Rain and road spray (IP54) must stay out of the charging socket in an e-bike battery's side whenever no charger is plugged in, and the closure must stay on the battery through some 2,500 openings by hand. The socket has a 5.7 mm bore with a 2 mm centre pin, and a 10 mm flange 2 mm thick in a recess 13.6 mm wide; 17 mm from its axis the case offers a 3 mm hole through a 1.9 mm wall, in a 5.6 mm recess whose floor is level with the flange's underside. A round switch, 19 mm across, has its centre 11.9 mm along the line from socket to hole and 13.8 mm to one side of it. We need 20,000 a year.

A closure that seals, bends and holds itself in a plain hole can be one piece of rubber. EPDM stands weather and repeated bending, and it is pressed in a mould.

The plug is 6.1 mm thick in a 5.7 mm bore, so it seals by 0.4 mm of squeeze. It is 5 mm long, with a 2.6 mm hollow for the centre pin and a chamfer to start it. A 13 mm lid, 1.2 mm thick, covers the flange. A tab stands 2.5 mm beyond the lid for the fingernail.

The strap is 5 mm wide and as thin as the lid, with about 8 mm free to bend. It passes the switch by 1.8 mm. At its end a 2 mm foot fills the difference in height between flange and wall.

Below the foot, a 3.5 mm neck is squeezed in the 3 mm hole and seals it, and a 4.4 mm barb keeps it there. The barb needs no slide in the mould, because the rubber stretches as it is pulled out.

The part in build123d (millimetres):

```python
"""Charge cap. A lid with a hollow plug that is tight in the socket's bore, on a strap with a barbed stud."""

from build123d import *

JACK_BORE = 5.7
CAP_D = 13
CAP_DEEP = 2
CAP_PLUG = 5
CAP_T = 1.2
TETHER = 17
STRAP_W = 5
STUD_D = 3
ABOVE, BELOW = (Align.CENTER, Align.CENTER, Align.MIN), (Align.CENTER, Align.CENTER, Align.MAX)


def level(z):
    return Plane.XY.offset(z)


with BuildPart() as cap:
    with BuildSketch(level(CAP_DEEP)):
        Circle(CAP_D / 2)
        with Locations(((TETHER - CAP_D / 2) / 2, 0)):
            SlotCenterToCenter(TETHER + CAP_D / 2, STRAP_W)
    extrude(amount=CAP_T)
    with Locations((0, 0, CAP_DEEP)):
        Cylinder(JACK_BORE / 2 + 0.2, CAP_PLUG, align=BELOW)
        chamfer(cap.faces().sort_by(Axis.Z)[0].edges(), 0.6)
        Cylinder(1.3, CAP_PLUG, align=BELOW, mode=Mode.SUBTRACT)
    with Locations((TETHER, 0, 0)):
        Cylinder(STRAP_W / 2 - 0.1, CAP_DEEP, align=ABOVE)
        Cylinder(STUD_D / 2 + 0.25, 2.1, align=BELOW)
        with Locations((0, 0, -2.1)):
            Cone(STUD_D / 2 - 0.5, STUD_D / 2 + 0.7, 2.5, align=BELOW)

result = cap.part
```
